- Rocks the shaft that moves a sewing machine's needle along with the work.
- Datum: the shaft's axis and the end face of the bush beside the lever.
- The shaft is 8 mm thick, plain and round, and ends 12 mm from the bush. The lever's angle on it is set at assembly, to centre the needle's movement.
- A connecting rod pulls and pushes 30 mm from the axis. It turns on a 6 mm shoulder screw with an M5 thread 9.5 mm long. The rod's near face is 13.1 mm from the datum.
- The casting round the bush ends 1 mm behind the datum, as a rough face.
- The lever swings 5 to 29 degrees, up to 2,500 times a minute.
- Load: 30 N at the needle becomes 72 N on a crank of 4.1 mm throw, so 0.3 N m on the shaft and 10 N at the rod, inertia aside.
- Oil drips inside the casting. 2,000 a year.

The rod's 10 N would allow a very slight lever; its screw and its clamping on the shaft set the sizes instead. It is milled from C45 bar, reamed, tapped and blackened.

The arm is 10 mm thick, because the shoulder screw's thread is 9.5 mm long. It is 12 mm wide, which leaves 3.5 mm of steel on either side of the thread.

The hub is 18 mm in diameter and 12 mm long. One end runs 0.1 mm from the bush. The arm is flush with the other end, which leaves 1 mm to the rod. On the bush's side the arm stands back 2 mm, so that it swings clear of the rough casting.

An M4 set screw holds the hub on the round shaft, so the lever can be fixed at any angle. The 5 mm wall gives the screw enough thread. It sits square to the arm, where a key reaches it. Radii of 6 mm lead the arm into the hub.

CAD program (build123d, mm):

```python
"""Rock lever. z = 0 is the hub's end beside the bush, 0.1 mm from the datum; z runs away from the bush."""

import math
from build123d import *

SMALL_D = 8
LEVER_THICK = 10
ROCK_ARM = 30
ROCK_HUB = 12
ROCK_LEVER_SCREW = (4, ROCK_HUB / 2, 90)
ADD = Mode.ADD
CUT = Mode.SUBTRACT
X, Y, Z = Vector(1, 0, 0), Vector(0, 1, 0), Vector(0, 0, 1)
HERE = Location()


def outline(points):
    with BuildSketch() as sketch:
        Polygon(*[p[:2] for p in points], align=None)
        for u, v, radius in [p for p in points if len(p) > 2 and p[2]]:
            fillet(sketch.vertices().sort_by_distance((u, v, 0))[0], radius)
    return sketch.sketch


def slot(a, b, width):
    with BuildSketch() as sketch:
        SlotCenterPoint(((a[0] + b[0]) / 2, (a[1] + b[1]) / 2), b, width)
    return sketch.sketch


def plane(axis, at):
    """Sketch planes: across x (y, z), across y (x, z), across z (x, y)."""
    return {"x": Plane.YZ.offset(at), "y": Plane.XZ.offset(-at), "z": Plane.XY.offset(at)}[axis]


def pad(axis, shape, start, end, mode=ADD, at=HERE, draft=0):
    """Extrudes an outline or a sketch along an axis; with a draft in degrees it narrows from start to end."""
    sketch, base = outline(shape) if isinstance(shape, list) else shape, plane(axis, start)
    onward = {"x": X, "y": Y, "z": Z}[axis] * math.copysign(1, end - start)
    solid = extrude(base * sketch, abs(end - start), dir=onward, mode=Mode.PRIVATE)
    if draft:
        solid = solid.solid().draft([face for face in solid.faces() if abs(face.normal_at().dot(onward)) < 0.5], Plane(base.origin, z_dir=onward), draft)
    add(at * solid, mode=mode)


def boss(axis, centres, d, start, end, mode=ADD, at=HERE):
    """Cylinders along an axis, at one centre or a list of them."""
    middle = plane(axis, (start + end) / 2).location
    with Locations(*[at * middle * Pos(*c) for c in (centres if isinstance(centres, list) else [centres])]):
        Cylinder(d / 2, abs(end - start), mode=mode)


def bore(axis, centres, d, start, end, at=HERE):
    boss(axis, centres, d, start, end, CUT, at)


def turned(profile, mode=ADD, at=HERE):
    """Revolves an outline of (radius, z) about z."""
    add(at * revolve(Plane.XZ * outline(profile), Axis.Z, mode=Mode.PRIVATE), mode=mode)


def ring(inside, outside, start, end, edge=0, at=HERE):
    """A plain ring or, with no inside, a bar, with chamfered outer edges."""
    r0, r1 = inside / 2, outside / 2
    skin = [(r1 - edge, start), (r1, start + edge), (r1, end - edge), (r1 - edge, end)] if edge else [(r1, start), (r1, end)]
    turned([(r0, start), *skin, (r0, end)], at=at)


def side_hole(d, z, turn, reach=45, at=HERE):
    """A radial hole from the z axis outward, for a set screw."""
    bore("x", (0, z), d, 0, reach, at * Rot(0, 0, turn))


def lever_plan(hub, arm):
    """A hub with an arm 12 wide along x."""
    with BuildSketch() as plan:
        Circle(hub / 2)
        add(slot((0, 0), (arm, 0), 12))
        fillet([v for v in plan.vertices() if 1 < v.X < arm - 1], 6)
    return plan.sketch


with BuildPart() as lever:
    ring(0, 18, 0, ROCK_HUB)
    pad("z", lever_plan(18, ROCK_ARM), ROCK_HUB - LEVER_THICK, ROCK_HUB)
    bore("z", (0, 0), SMALL_D, 0, ROCK_HUB)
    bore("z", (ROCK_ARM, 0), 5, 0, ROCK_HUB)
    side_hole(*ROCK_LEVER_SCREW)

result = lever.part
```
